This is a side wall of the sealed hull of a 150 kg tracked firefighting robot, 120 a year, left and right; x runs rearward from mid-robot and z up from the ground. It closes a mild steel floor at z 100 whose nose rises from (-425, 100) to (-464, 296) round a 6 mm outer bend, a rear wall at x 408, and a deck with 2 mm inner bends whose underside passes (-464, 296), (-30, 383), (275, 383) and (408, 315). It carries M10 track posts at (-272, 206), (-210, 206), (-188, 155), (20, 282), (60, 140) and (170, 165), a drive housing at (278, 176) with a 60 mm pilot and six M8 on 85 mm from 0 degrees, M6 cover points at (-411, 292), (-264, 321), (-74, 359), (130, 368) and (365, 320), M6 rear-wall points at (385, 180), (385, 223) and (385, 266), and M12 fittings at (250, 335) and (-60, 255), under 800 N of jet push and 120 N m of drive torque.

Everything this wall meets lies in one plane, so I keep it flat: 3 mm S235, laser cut, with no bend. Mild steel welds to the steel floor and takes powder coat. A flat plate also serves both sides, so there is one drawing for left and right.

The outline follows the neighbours. The lower front corner has the floor's 6 mm outer bend radius, so the weld runs flush. The two deck knees are rounded to 4 mm, which keeps them clear of the deck's tighter 2 mm inner bends.

All holes come from the same cut, so posts and drive housing stay true to each other. The housing gets 60.5 mm for its 60 mm pilot and six 9 mm holes, and the posts get 11 mm. The five cover points are 8.75 mm holes for pressed-in M6 nuts, because 3 mm of steel holds only three turns of thread. The rear wall's screws pass through 6.6 mm holes, and the two fittings through 12.3 mm.

CAD program (CadQuery, mm):

```python
"""Hull side, drawn flat: x is the brief's x, y is the brief's z, and the thickness is centred on z = 0."""

import math
import cadquery as cq

CLEAR = {3: 3.4, 4: 4.5, 5: 5.5, 6: 6.6, 8: 9, 10: 11}


def toward(start, length, degrees):
    return (start[0] + length * math.cos(math.radians(degrees)), start[1] + length * math.sin(math.radians(degrees)))


WALL = 3
SKIN = 2
FLOOR_Z, DECK_Z, REAR_X = 100, 385, 408
NOSE_KNEE, NOSE_SLOPE, NOSE_LENGTH = (-30, DECK_Z), 11.3, 443
TAIL_KNEE, TAIL_SLOPE, TAIL_LENGTH = (275, DECK_Z), 27, 168
SKIRT_SCREW_DROP = 17


def under_nose(along, drop):
    return toward(toward(NOSE_KNEE, -along, NOSE_SLOPE), drop, NOSE_SLOPE - 90)


def under_tail(along, drop):
    return toward(toward(TAIL_KNEE, along, -TAIL_SLOPE), drop, -TAIL_SLOPE - 90)


NOSE_TOP = under_nose(NOSE_LENGTH, SKIN)
NOSE_FOOT = (NOSE_TOP[0] + (NOSE_TOP[1] - FLOOR_Z) * math.tan(math.radians(NOSE_SLOPE)), FLOOR_Z)
REAR_TOP = DECK_Z - (REAR_X - TAIL_KNEE[0]) * math.tan(math.radians(TAIL_SLOPE)) - SKIN / math.cos(math.radians(TAIL_SLOPE))
DECK_LINE = [under_tail(TAIL_LENGTH, 0), TAIL_KNEE, NOSE_KNEE, under_nose(NOSE_LENGTH, 0)]
SKIRT_SCREWS = [*(under_nose(a, SKIRT_SCREW_DROP) for a in (392, 242, 48)), (130, DECK_Z - SKIRT_SCREW_DROP), under_tail(110, SKIRT_SCREW_DROP)]
REAR_SCREWS = [(385, z) for z in (180, 223, 266)]
VENT_AT = (-60, 255)
SPRAYER_AT = (250, 335)
CARCASS = 9
TREAD = 7
TRACK_PITCH = 42
SPROCKET_TEETH = 11
BELT_Z = CARCASS + TREAD
SPROCKET_D = round(SPROCKET_TEETH * TRACK_PITCH / math.pi - CARCASS)
SPROCKET_AT = (436, BELT_Z + SPROCKET_D / 2)
IDLER_AT = (-429, 206)
FRONT_BOLT, CAP_BOLT, MIDDLE_BOLT = (-272, IDLER_AT[1]), (-188, 155), (60, 140)
SEEN_BOLTS = [FRONT_BOLT, CAP_BOLT, MIDDLE_BOLT]
FRAME_BOLTS = [(-210, IDLER_AT[1]), (20, 282), (170, 165)]
CHAIN_CENTRES, CHAIN_SLOPE = 182, 30
DRIVE_AT = toward(SPROCKET_AT, -CHAIN_CENTRES, -CHAIN_SLOPE)
DRIVE_BOLT_CIRCLE, HOUSING_PILOT = 85, 60


def inset(line, distance):
    """The line that runs at a distance to the left of another."""
    points = [cq.Vector(*p) for p in line]
    lefts = [cq.Vector(0, 0, 1).cross((b - a).normalized()) for a, b in zip(points, points[1:])]
    moved = [p + (a + b) * (distance / (1 + a.dot(b))) for p, a, b in zip(points, lefts[:1] + lefts, lefts + lefts[-1:])]
    return [(p.x, p.y) for p in moved]


knees = inset(DECK_LINE, SKIN)[1:3]
wall = (
    cq.Workplane("XY")
    .polyline([NOSE_TOP, NOSE_FOOT, (REAR_X, FLOOR_Z), (REAR_X, REAR_TOP), *knees])
    .close()
    .extrude(WALL / 2, both=True)
)
wall = wall.edges(cq.selectors.NearestToPointSelector((*NOSE_FOOT, 0))).fillet(2 * WALL)
wall = wall.edges("|Z").edges(">Y").fillet(2 * SKIN)

wall = (
    wall.faces(">Z")
    .workplane(origin=(0, 0, 0))
    .pushPoints(SEEN_BOLTS + FRAME_BOLTS)
    .hole(CLEAR[10])
    .pushPoints(SKIRT_SCREWS)
    .hole(8.75)  # M6 clinch nuts
    .pushPoints(REAR_SCREWS)
    .hole(CLEAR[6])
    .pushPoints([SPRAYER_AT, VENT_AT])
    .hole(12.3)
    .pushPoints([DRIVE_AT])
    .hole(HOUSING_PILOT + 2 * 0.25)
    .center(*DRIVE_AT)
    .polarArray(DRIVE_BOLT_CIRCLE / 2, 0, 360, 6)
    .hole(CLEAR[8])
)

result = wall
```
